We need a hand knob that locks two friction joints on a workshop lamp, the same knob in both places. It turns on a steel washer, 18 mm across with a 6.4 mm hole, and screws into an M6 nut on the far side of the joint. Measured from the washer's outer face, the nut's far face is 27 mm away in one joint and 33 mm in the other, with open space beyond.

A bare or oily hand should reach 1 N m easily, which gives the 600 N that the joints want. The lamp gets warm and the air is oily. Two per lamp makes 8,000 a year.

Oil and warmth suit phenolic, and 8,000 a year suits a compression mould. The thread is a standard M6 × 45 hexagon bolt moulded in; its 10 mm head can't turn in the plastic.

The head sits 10 mm up inside the knob, which leaves 35 mm of bolt below. That goes right through the nut in the deeper joint with 2 mm to spare, so one length serves both.

For an oily hand I put eight round ribs on a 31 mm body, 34 mm across in all. 1 N m then needs about 29 N from each of two opposed fingers. Below the grip an 18 mm hub, 8 mm high, matches the washer and holds the fingers off the joint. The mould parts at the step between hub and grip, behind the ribs, and both halves have 1.5 degrees of draft. A conical hollow in the top takes out thick plastic that would be slow to cure.

The part in CadQuery (millimetres):

```python
"""Knob."""

from math import cos, radians, tan
import cadquery as cq

KNOB_D, KNOB_H, KNOB_DRAFT = 31, 22, 1.5
HUB_D, HUB_H = 18, 8
CONE_D, CONE_DEPTH = 25, 6.5
KNOB_RIBS, KNOB_RIB_D, KNOB_RIB_R = 8, 4.4, 15
BOLT_D, BOLT_AF, BOLT_HEAD = 6, 10, 4  # hexagon bolt, moulded in
BOLT_L, BOLT_SEAT = 45, 10  # its length, and its head above the hub's end


def turned(*points):
    """A solid turned about z from (radius, z) points."""
    return cq.Workplane("XZ").polyline(points).close().revolve(360, (0, 0, 0), (0, 1, 0))


def make_knob_shape():
    """The knob with no room left for its bolt."""
    lean = tan(radians(KNOB_DRAFT))
    grip_h, floor = KNOB_H - HUB_H, KNOB_H - CONE_DEPTH
    rib_h = grip_h - 1
    tip_r = KNOB_RIB_D / 2 - rib_h * lean
    knob = turned(
        (0, 0),
        (HUB_D / 2, 0),
        (HUB_D / 2 + HUB_H * lean, HUB_H),
        (KNOB_D / 2, HUB_H),
        (KNOB_D / 2 - grip_h * lean, KNOB_H - 1),
        (CONE_D / 2 + 0.7, KNOB_H),
        (CONE_D / 2, KNOB_H),
        (BOLT_D / 2, floor),
        (BOLT_D / 2 - 0.1, BOLT_SEAT + BOLT_HEAD),
        (0, BOLT_SEAT + BOLT_HEAD),
    )
    rib = (
        turned((0, 0), (KNOB_RIB_D / 2, 0), (tip_r, rib_h + tip_r), (0, rib_h + tip_r))
        .faces(">Z")
        .edges()
        .fillet(tip_r - 0.2)
    )
    ribs = (
        cq.Workplane("XY", origin=(0, 0, HUB_H))
        .polarArray(KNOB_RIB_R, 0, 360, KNOB_RIBS)
        .eachpoint(lambda loc: rib.val().moved(loc), useLocalCoordinates=True)
    )
    return knob.union(ribs)


def make_knob_bolt():
    head = cq.Workplane("XY").polygon(6, BOLT_AF / cos(radians(30))).extrude(BOLT_HEAD)
    return (
        cq.Workplane("XY")
        .circle(BOLT_D / 2)
        .extrude(-BOLT_L)
        .faces("<Z")
        .edges()
        .chamfer(0.6)
        .union(head)
    )


result = make_knob_shape().cut(make_knob_bolt().translate((0, 0, BOLT_SEAT)))
```
